To keep a tailless camera aircraft pointing into the wind, a fixed fin with at least 100 cm² of side area stands on the left of its foam centre body. The body has an upright slot for it, 70.2 mm long and 6.2 mm wide, 116 mm from the centreline; the slot is 14 mm deep at its front end and 6 mm at its rear, since the skin there slopes down aft. The trailing edge of the body lies 83 mm behind the slot, the wing joint 49 mm outboard of it, and the fin must overhang neither by more than 10 mm; it sees about 3 N sideways at 20 m/s and knocks in handling, and 4,000 are made a year.

A side force of 3 N needs no hard material, so the fin is steam-moulded bead foam. It is about 213 mm long at the base, 108 mm at the top and 70 mm high, which gives some 114 cm². It leans outward by 22°, which brings its top edge to about 144 mm from the centreline, inside the wing joint.

The load acts about 31 mm above the skin. On the tab alone, 70 × 6 mm, that is 3 × 31 / 420 mm³ = 0.22 MPa. That is a good share of what light foam bears, so the foot helps: it flares from 12 mm thick to 22 mm at the skin, is cut to the body's own surface, and gives the glue a broad footprint. The tab is upright although the fin leans, so it drops straight into its slot. Both edges are round, and the top is still 8 mm thick, so that the beads fill it.

CAD program (CadQuery, mm):

```python
"""Left fin, in its place on the aircraft: X runs aft from just ahead of the nose, Y to the right from the centreline,
and Z up from the root chord plane. It is drawn for the right side and mirrored."""

import math
import cadquery as cq

ROOT_Y, TIP_Y = 165, 912  # y of the wing panel's two joints
LEADING = ((262, 0), (713, -13))  # x and z at root and tip
TRAILING = ((686, 0), (940, -9))  # washed out by 1 degree
THICKNESS = 0.11
EDGE = 1.7  # radius of the trailing edges, which the beads must fill
NOSE_TIP = 5
POD = [(NOSE_TIP, 0, 0, 0, 13), (9, 10, 9, 8, 13), (19, 20, 20, 16, 12), (38, 33, 33, 24, 9), (65, 46, 46, 30, 6),
       (100, 56, 59, 33, 3), (140, 61, 67, 36, 0), (200, 64, 71, 39, 0), (280, 64, 69, 49, 0), (380, 63, 63, 56, 0),
       (480, 59, 55, 54, 0), (600, 50, 45, 46, 0), (700, 42, 38, 39, 0), (785, 34, 34, 32, 0), (843, 24, 27, 21, 0)]
BLEND = [(140, 25), (200, 42), (280, 72), (400, 86), (560, 72), (680, 46), (760, 30), (843, 16)]  # x, size of the fillet from pod to wing
NOSE_X, TAIL_X = 140, 843  # the joint at which the nose comes off, and the end of the motor's cowl
COWL_X = 795
COWL_LAP = 5
TAIL_SWEEP = 60  # how far the trailing edge curves aft toward the tail cone
FIN = [(-10, 472, 686, 34), (0, 474, 687, 22), (6, 478, 688, 15), (15, 492, 689, 12), (40, 536, 691, 10), (70, 586, 694, 8)]
FIN_Y, FIN_LEAN, FIN_RAKE = 116, 22, 7
FIN_TAB = (540, 610, 6)  # from, to, thick


def along(rows, x):
    """The row at x, on curves that pass through the given rows and never overshoot them."""
    k = min(max(sum(r[0] <= x for r in rows) - 1, 0), len(rows) - 2)

    def slopes(i):
        sides = [rows[j:j + 2] for j in (max(i - 1, 0), min(i, len(rows) - 2))]
        before, after = ([(v - u) / (b[0] - a[0]) for u, v in zip(a[1:], b[1:])] for a, b in sides)
        return [2 * p * q / (p + q) if p * q > 0 else 0 for p, q in zip(before, after)]

    h = rows[k + 1][0] - rows[k][0]
    t = (x - rows[k][0]) / h
    return [(1 - t) ** 2 * ((1 + 2 * t) * a + t * h * p) + t * t * ((3 - 2 * t) * b + (t - 1) * h * q)
            for a, b, p, q in zip(rows[k][1:], rows[k + 1][1:], slopes(k), slopes(k + 1))]


def pod(x):
    """Half width, height, depth and widest line of the pod, and the size of its fillet."""
    rows = [(math.sqrt(r[0] - NOSE_TIP), *r[1:]) for r in POD]
    return along(rows, math.sqrt(max(x - NOSE_TIP, 0))) + along(BLEND, max(x, NOSE_X))


def fullness(s):
    """Shape of the aerofoil: thickest at 29% of the chord, with both edges round."""
    return 1.45 - 1.15 * s


def camber(s):
    """Share of the half thickness by which the mean line lies above the chord; it is reflexed at the rear."""
    return 0.34 - 0.5 * s * s


def ordinate(s, face, cambered=1):
    """The aerofoil's upper side (1), mean line (0) or lower side (-1) at s of the chord, for a thickness of 1."""
    return math.sqrt(max(s * (1 - s), 0)) * fullness(s) * (face + cambered * camber(s))


def aerofoil(lead, trail, up, cambered=1):
    """A section's outline; up is as long as the section is thick."""
    spots = [(1 - EDGE / (trail - lead).Length) * u * u * (2.2 - 1.2 * u) for u in (k / 18 for k in range(19))]
    halves = [(ordinate(s, 1, 0) ** 4 + s * s * (EDGE / up.Length) ** 4) ** 0.25 for s in spots]
    upper, lower = ([lead + (trail - lead) * s + up * (ordinate(s, 0, cambered) + face * half) for s, half in zip(spots, halves)] for face in (1, -1))
    sides = [cq.Edge.makeSpline(points, parameters=list(range(19))) for points in (upper, lower)]
    return cq.Wire.assembleEdges([sides[0], cq.Edge.makeThreePointArc(upper[-1], trail, lower[-1]), sides[1]])


def blended(x, y):
    """Pod and wing run together: the square of the half thickness (negative outside the planform), and the camber."""
    width, above, below, _, fillet_size = pod(x)
    lead = LEADING[0][0] + (y - ROOT_Y) * (LEADING[1][0] - LEADING[0][0]) / (TIP_Y - ROOT_Y)
    trail = TRAILING[0][0] + 0.12 * (ROOT_Y - y) + TAIL_SWEEP * max(1 - y / ROOT_Y, 0) ** 3
    s = min(max((x - lead) / (trail - lead), 0), 1)
    wing = (x - lead) * (trail - x) * (THICKNESS * fullness(s)) ** 2 - 0.4 * max(lead - x, x - trail, 0) ** 2
    hull = ((above + below) / 2) ** 2 * (1 - (y / width) ** 2)
    near = max(1 - abs(hull - wing) / fillet_size**2, 0)
    ahead = max(trail - x, 0) / EDGE
    blunt = (1 - near) * EDGE**2 * math.tanh(2 * ahead) * math.exp(-ahead / 4)  # the trailing edge is as round as the panel's
    square = max(hull, wing) + fillet_size**2 * near**3 / 6 + blunt
    share = 1 - near**2 / 2 if hull > wing else near**2 / 2
    run_out = max(square, 5) * max((y - ROOT_Y - 4) / 24, 0) ** 3  # closes the loft beyond the wing joint
    return square - run_out, camber(s) + share * ((above - below) / (above + below) - camber(s))


def on_body(x, y, face):
    """Point of the body's upper (1) or lower (-1) skin."""
    square, bias = blended(x, abs(y))
    return cq.Vector(x, y, math.sqrt(max(square, 0)) * (face + bias))


def half_width(x):
    inside, outside = 0, ROOT_Y + 30
    while outside - inside > 1e-4:
        y = (inside + outside) / 2
        inside, outside = (y, outside) if blended(x, y)[0] > 0 else (inside, y)
    return inside


def body_stations(count=70):
    """Places of the body's sections: close together where the planform widens or narrows fast."""
    fine, run = [NOSE_X + k / 2 for k in range(2 * (COWL_X + COWL_LAP - NOSE_X) + 1)], [0]
    widths = [half_width(x) for x in fine]
    for a, b in zip(widths, widths[1:]):
        run.append(run[-1] + math.hypot(1 / 2, 0.8 * (b - a)))
    stations = [NOSE_X]
    for k in range(1, count):
        s = run[-1] * k / count
        i = sum(r <= s for r in run) - 1
        stations.append(fine[i] + (s - run[i]) / (run[i + 1] - run[i]) / 2)
    return [*stations, fine[-1]]


def body_skin():
    """The body's outside, from the nose joint to the cowl and between the wing joints."""
    sections = []
    for x in body_stations():
        width = half_width(x)
        sides = [[cq.Vector(x, -width, 0), *(on_body(x, -width * math.cos(k * math.pi / 48), face) for k in range(1, 48)), cq.Vector(x, width, 0)]
            for face in (1, -1)]
        sections.append(cq.Wire.assembleEdges([cq.Edge.makeSpline(points, parameters=list(range(49))) for points in sides]))
    return cq.Workplane(obj=cq.Solid.makeLoft(sections))


def on_fin(x, height):
    """Point of the fin's middle plane."""
    return cq.Vector(x, FIN_Y + height * math.tan(math.radians(FIN_LEAN)), height + (TRAILING[0][0] - x) * math.tan(math.radians(FIN_RAKE)))


def fin_skin():
    rows = [(h, *along(FIN, h)) for h in range(FIN[0][0], FIN[-1][0] + 1, 4)]
    sections = [aerofoil(on_fin(front, h), on_fin(rear, h), cq.Vector(0, thick, 0), 0) for h, front, rear, thick in rows]
    return cq.Workplane(obj=cq.Solid.makeLoft(sections))


def fin_tab():
    x0, x1, thick = FIN_TAB
    tops = [(x, on_body(x, FIN_Y, 1).z + 1.5) for x in (x1, x0)]
    return (
        cq.Workplane("XZ", origin=(0, FIN_Y, 0))
        .polyline([(x0, 4), (x1, 4), *tops])
        .close()
        .extrude(thick / 2, both=True)
    )


def make_right_fin():
    upper_side = cq.Workplane("XY", origin=(0, 0, 0.3)).box(2 * TAIL_X, 2 * ROOT_Y, 200, centered=(True, True, False))
    return fin_skin().intersect(upper_side).cut(body_skin()).union(fin_tab())


result = make_right_fin().mirror("XZ")
```
